Under the nose of a robotic mower, an opening gives access to the charging contacts. This part closes it from below.

Datum: midway between the two screw bosses, on the flat underside that surrounds the opening; y forward, z up.

- Opening: 65 mm wide, from y = -10.5 forward to the open nose end at y = 41. Its rear corners are rounded by 4.5 mm.
- The flat underside reaches 67 mm to each side. It begins at y = -13 and rises away behind that.
- Chassis bosses: x = ±22, y = 0, 8 mm across, ending at z = 7.5, with 3.2 mm pilot holes 12.5 deep for the housing's 3.9 x 13 screws (head 7.4 x 3.2).
- The dock's tongue enters above, back to y = 14, with its underside at z = 8.
- Grass and stones brush along the underside, so nothing may catch.
- Wet clippings, sun from the side, hosing.
- 20,000 a year.

The job is a smooth lid with two fixings, lightly loaded and always wet. Unfilled PP is cheap, tough and unharmed by water, and injection moulding gives plate and bosses in one shot. Sun makes plain PP brittle, so the grade is black and UV-stabilised.

The plate is 73 mm wide, 58 long and 3 thick. It laps the opening by about 4 mm at each side and 3.5 behind, and runs forward to y = 44, just past the nose. Its lower edge is rounded by 1.2 mm and its rear corners by 10, so that grass slides off. Rounder corners would cut across those of the opening: at 16 mm the plate would lap it there by only 0.5 mm, and the play of the 3.9 mm screws in their 4.4 mm holes could take half of that. At 10 mm the lap is 3 mm.

Two bosses of 15.5 mm rise 7.5 mm to meet the chassis bosses. They end at y = 7.8, clear of the tongue. From below, 11 mm wells, 8 mm deep, keep the screw heads out of the grass. The 2.5 mm floor under each head leaves 10.5 mm of screw in the pilot hole. All of it pulls straight out of a two-part mould that closes on the plate's flat upper face.

The part in FreeCAD (millimetres):

```python
"""Nose cover, in the mower's own frame: the brief's datum lies at (0, 346, 85)."""

import FreeCAD as App
import Part
from FreeCAD import Vector
from math import radians, tan

THIN = 2.5
CLEAR = 4.4
BLOCK_Z = 85
NOSE_Z = 82
NOSE_Y = 388
NOSE_SCREW, WELL_D = Vector(22, 346, 90), 11


def slope(angle):
    return tan(radians(angle))


def both(*solids):
    return [*solids, *[s.mirror(Vector(0, 0, 0), Vector(1, 0, 0)) for s in solids]]


def outline(half, z, grow=0):
    """A closed wire at z round a symmetric outline, from the corners (x, y, radius) of its right half, moved outward by grow."""
    (x, y0, r0), (_, y1, r1) = half
    x, y0, y1 = x + grow, y0 - grow, y1 + grow
    r0, r1 = r0 + grow, r1 + grow
    up = Vector(0, 0, 1)
    arcs = [
        Part.makeCircle(r0, Vector(x - r0, y0 + r0, z), up, 270, 360),
        Part.makeCircle(r1, Vector(x - r1, y1 - r1, z), up, 0, 90),
        Part.makeCircle(r1, Vector(r1 - x, y1 - r1, z), up, 90, 180),
        Part.makeCircle(r0, Vector(r0 - x, y0 + r0, z), up, 180, 270),
    ]
    edges = []
    for before, arc in zip(arcs[-1:] + arcs, arcs):
        edges.append(Part.makeLine(before.Vertexes[-1].Point, arc.Vertexes[0].Point))
        edges.append(arc)
    return Part.Wire(edges)


def block(half, z0, z1, draft=1, edge=0):
    """A drafted prism with its outline at z0, narrowing toward z1, where its edge may be rounded."""
    solid = Part.makeLoft([outline(half, z0), outline(half, z1, -abs(z1 - z0) * slope(draft))], True, True)
    if edge:
        solid = solid.makeFillet(edge, [e for e in solid.Edges if abs(e.CenterOfMass.z - z1) < 0.01])
    return solid


def peg(at, z0, z1, d, draft=1):
    """A drafted pin of diameter d at z0, narrowing toward z1."""
    return Part.makeCone(d / 2, d / 2 - (z1 - z0) * slope(draft), z1 - z0, Vector(at.x, at.y, z0))


seat = NOSE_SCREW.z
cover = block([(36.5, 332, 10), (36.5, NOSE_Y + 2, 2)], BLOCK_Z, NOSE_Z, draft=3, edge=1.2)  # the rear corners lap the opening by 3 mm
cover = cover.fuse(both(peg(NOSE_SCREW, BLOCK_Z - 1, seat + THIN, WELL_D + 4.5))).removeSplitter()
cover = cover.cut(both(peg(NOSE_SCREW, NOSE_Z, seat, WELL_D), Part.makeCylinder(CLEAR / 2, THIN, NOSE_SCREW)))

result = cover
Part.show(result)
```
